- Anchors a 5 mm lead, either a screened cable or a sleeved fibre, where it enters an instrument.
- Datum: outer face of the rear wall, x inwards.
- The wall is 8 mm thick and split at the lead's axis; its two half bores of 8 mm close on the part.
- The lead's braid or aramid yarn is its only strong member. It is folded back and held by a copper crimp ring, 4 mm long, inside the housing. The ring is drawn closed, at 6.8 mm inside, without the braid or yarn under it.
- 100 N of pull or push must reach the wall, and so must twist.
- Outside, the lead may be bent to any side, but not tighter than 30 mm.
- No edge may cut jacket or yarn.
- Wiped with isopropanol, 15 to 30 °C.
- 300 a year, two in each instrument.

Everything here is round, so the bush is turned from 303 bar, then tumbled to round the edges that the lead meets.

An 8 mm neck, 8.1 mm long, lies in the wall between two 10 mm collars. Pull presses the inner collar on 28 mm² of wall face, 3.5 MPa at 100 N. The closed half bores hold the neck against twist.

Behind the inner collar is a spigot of 6.8 mm, 4 mm long, for the crimp ring. With the 5.1 mm bore its wall is 0.85 mm. The section of 15.9 mm² carries 100 N at 6 MPa and backs up the crimp.

The mouth flares at 30 mm radius over 9 mm and opens to 7.9 mm. A lead bent up to 17° follows this curve; beyond that it leaves the lip unsupported. A long boot would guide it further, but the nose projects only 3.5 mm from the wall. A mouth that guides it to 90° would be 65 mm wide, and the lead leaves only 21 mm above the instrument's base plate. Past 17° a side pull can therefore bend the lead tighter than 30 mm at the lip. The designer of the base plate is asked for a rubber-lined clip for each lead, 50 mm behind the wall and within 5 mm of the bush's axis. A lead laid without slack then leaves the bush at under 10°. The clip must fit the 5 mm cable or, past its sleeve, the 3 mm fibre. Further bends belong beyond the clip, at 30 mm radius or more and with a clip on either side, as a side pull could kink the lead at a clip's edge too. Outside the flare, the bend limit rests on these clips, which the model doesn't have yet.

CAD program (build123d, mm):

```python
"""Entry bush. Anchors a lead: its aramid yarn or braid is folded back over the spigot and crimped. The collars pass pull and push to the wall. Z runs inwards from the wall's outer face, as x does in the brief."""

from build123d import *

EDGE = 0.3
REAR_WALL = 8
ENTRY_D = 8
BUSH_D, BUSH_BORE, BUSH_NOSE, BUSH_NECK, BUSH_COLLAR = 10, 5.1, 3.5, REAR_WALL + 0.1, 1
FLARE_R, FLARE_L = 30, 9  # the least bend radius of the leads
SPIGOT_D = 6.8
CRIMP_L = 4
SPIGOT_AT = BUSH_NECK + BUSH_COLLAR
BUSH_END = SPIGOT_AT + CRIMP_L

bore, neck, collar, spigot = BUSH_BORE / 2, ENTRY_D / 2, BUSH_D / 2, SPIGOT_D / 2
with BuildPart() as bush:
    with BuildSketch(Plane.XZ):
        Polygon((bore, -BUSH_NOSE), (collar, -BUSH_NOSE), (collar, 0), (neck, 0), (neck, BUSH_NECK), (collar, BUSH_NECK),
                (collar, SPIGOT_AT), (spigot, SPIGOT_AT), (spigot, BUSH_END), (bore, BUSH_END), align=None)
    revolve(axis=Axis.Z)
    chamfer(bush.edges().group_by(Axis.Z)[0].sort_by(SortBy.LENGTH)[-1], EDGE)
    with BuildSketch(Plane.XZ):
        with Locations((0, FLARE_L - BUSH_NOSE)):
            Rectangle(collar, FLARE_L, align=(Align.MIN, Align.MAX))
            with Locations((bore + FLARE_R, 0)):
                Circle(FLARE_R, mode=Mode.SUBTRACT)
    revolve(axis=Axis.Z, mode=Mode.SUBTRACT)

result = bush.part
```
